- Upper of two plates that hold the folding front arms of a small tricopter. The lower plate's top face is 18 mm below it.
- Datum: x from the craft's centreline, y rearward from the line between the front motors.
- Arm pivots at x = ±75, y = 24: an M4 bolt inside a 5.96 mm bush that stands 2.2 mm into this plate. Springs with an 8 mm rim press on the plate from above with 210 N.
- Folding stops at x = ±66.3, y = 47.2, each with a 5.96 mm pin that stands 2 mm in.
- Four M3 screws clamp the plate to a block below, at (±6.5, 22.6) and (±16, 43.3).
- Each arm's rotor lifts 9.5 N, 199 mm from the pivot.
- Side frames stand up from y = 90 rearward.
- Outdoors; 100 a year.

Each rotor tips its pivot with 9.5 × 199 = 1,890 N mm. If the bush alone took that, its ends, 20 mm apart, would press on the plates with about 94 N. Over 5.96 × 2.2 mm this is 7 MPa, which phenolic laminate carries easily. It is routed from 4 mm sheet, so 100 plates a year need no tooling.

Blind recesses, 6.05 mm wide and 2.5 mm deep, take the bushes and stop pins. They leave 1.5 mm of plate above. The springs' 8 mm rim stands outside the recess, so their load goes down through the full thickness and not into that thin floor.

The outline follows the load. A round end of 18 mm radius surrounds each pivot, and the plate grows from 42 mm deep there to 58 mm in the middle, where the screws hold it. The back edge ends at y = 74, ahead of the side frames. Two 12 mm holes lie between pivots and screws.

CAD program (CadQuery, mm):

```python
"""Top plate. Drawn upside down, with its recesses on top."""

from math import atan2, cos, degrees, radians, sin, tan
import cadquery as cq

M3_CLEAR = 3.4
M4_CLEAR = 4.3
ARM_D = 14
PIVOT_X, PIVOT_Y, SWEEP, FOLD = 75, 24, 7, 90
RECESS_D = 6.05
RECESS_DEPTH = 2.5
STOP_X, STOP_OFFSET, FRONT_X, FRONT_OFFSET = 16, 12, 6.5, -9.7  # the four screws in the middle, and how far they lie behind the arm's axis
STOP_D = 9
STOP_AT = 22
PLATE_T = 4
WING_TIP, WING_R, WING_NOTCH = (81, 26), 18, 16
TOP_BACK, TOP_HOLE, TOP_HOLE_D = (33, 74), (33, 50), 12
SIDES = (-1, 1)


def behind_arm(x, offset):
    """The y of a point at x that lies offset behind the axis of the open arm."""
    return PIVOT_Y + (PIVOT_X - x) * tan(radians(SWEEP)) + offset / cos(radians(SWEEP))


STOP_Y, FRONT_Y = behind_arm(STOP_X, STOP_OFFSET), behind_arm(FRONT_X, FRONT_OFFSET)
SPACER_X, SPACER_Y, _ = (
    cq.Location((PIVOT_X, PIVOT_Y, 0), (0, 0, 1), FOLD - SWEEP)
    * cq.Location((STOP_AT, (ARM_D + STOP_D) / 2, 0))
).toTuple()[0]


def both(x, y):
    return [(side * x, y) for side in SIDES]


def polar(radius, angle):
    return radius * cos(radians(angle)), radius * sin(radians(angle))


def wing_outline(back):
    """One wing with its round tip, and the points that close it at the back."""
    x, y = WING_TIP
    rear_angle = 90 - degrees(atan2(back[0][1] - y - WING_R, x - back[0][0]))
    front_dx, front_dy = polar(WING_R, -90 - SWEEP + 1)
    rear_dx, rear_dy = polar(WING_R, rear_angle + 4)
    return (
        cq.Workplane("XY")
        .moveTo(0, WING_NOTCH)
        .lineTo(x + front_dx, y + front_dy)
        .threePointArc((x + WING_R, y), (x + rear_dx, y + rear_dy))
        .polyline([*back, (0, back[-1][1])], includeCurrent=True)
        .close()
    )


RECESSES = both(PIVOT_X, PIVOT_Y) + both(SPACER_X, SPACER_Y)

result = (
    wing_outline([TOP_BACK])
    .extrude(PLATE_T)
    .mirror("YZ", union=True)
    .faces(">Z")
    .workplane(origin=(0, 0, PLATE_T))
    .pushPoints(both(PIVOT_X, PIVOT_Y))
    .hole(M4_CLEAR)
    .pushPoints(both(STOP_X, STOP_Y) + both(FRONT_X, FRONT_Y))
    .hole(M3_CLEAR)
    .pushPoints(both(*TOP_HOLE))
    .hole(TOP_HOLE_D)
    .pushPoints(RECESSES)
    .hole(RECESS_D, RECESS_DEPTH)
)
```
